- 400,000 a year, for the rotors of a toy quadcopter.
- Carries a propeller on top and is turned by a plastic gear at its foot.
- Datum: underside of the gear, z 0, on the axis.
- Gear: plastic hub from z 0 to 3.2; it must not slip or drop off.
- Bearings: two bronze bushes, bore 2.00, at z 3.3 to 5.3 and 18.2 to 20.2. The shaft with its gear goes up through both.
- Plastic sleeve, pressed on afterwards: starts at z 20.5. The shaft may fill it up to z 31; a screw comes down from above.
- Below the gear there is 0.9 mm to the floor.
- Speed 5,000 rpm; torque 6.2 mN m, 16 mN m at stall; lift 0.5 N.
- A sideways push of 25 N at z 42.2 must leave no lasting bend.

The push decides the steel. It bends the shaft most at the upper bush's top face, 22 mm below the load: 550 N mm on a 1.94 mm journal gives 767 MPa. Boron steel tempered to 36 HRC yields near 940 MPa, and it can be headed from wire like a screw, which suits this number of pieces.

The head, 3.2 mm across and 0.6 mm high, keeps the gear from dropping off. Above it a 2 mm seat is knurled to drive the plastic hub.

The sleeve needs a knurl too, but that end must first pass both bushes. So the last 5 mm are necked to 1.8 mm, and the knurl's crests stay inside the 2 mm bore. The full journal runs more than 5 mm into the sleeve before the neck begins, so the weaker section lies higher, where the knock bends less.

The journal is ground for 0.06 mm of play in the bushes.

The part in CadQuery (millimetres):

```python
"""Rotor shaft."""

import cadquery as cq

SHAFT_D, SHAFT_L, SHAFT_HEAD_D, SHAFT_HEAD_H, SHAFT_POINT = 1.94, 31, 3.2, 0.6, 0.3
SHAFT_SEAT_D, SHAFT_SEAT_L = 2, 3  # under the gear; the journal above it is ground
SHAFT_NECK_D, SHAFT_NECK_L = 1.8, 5  # necked, so that the knurl's crests pass the bushes; the neck lies high in the sleeve, where a knock bends least
SHAFT_PROFILE = [(0, -SHAFT_HEAD_H), (SHAFT_HEAD_D / 2, -SHAFT_HEAD_H), (SHAFT_HEAD_D / 2, 0), (SHAFT_SEAT_D / 2, 0),
                 (SHAFT_SEAT_D / 2, SHAFT_SEAT_L), (SHAFT_D / 2, SHAFT_SEAT_L), (SHAFT_D / 2, SHAFT_L - SHAFT_NECK_L - 0.2), (SHAFT_NECK_D / 2, SHAFT_L - SHAFT_NECK_L),
                 (SHAFT_NECK_D / 2, SHAFT_L - SHAFT_POINT), (SHAFT_NECK_D / 2 - SHAFT_POINT, SHAFT_L), (0, SHAFT_L)]

result = cq.Workplane("XZ").polyline(SHAFT_PROFILE).close().revolve(360, (0, 0), (0, 1))
```
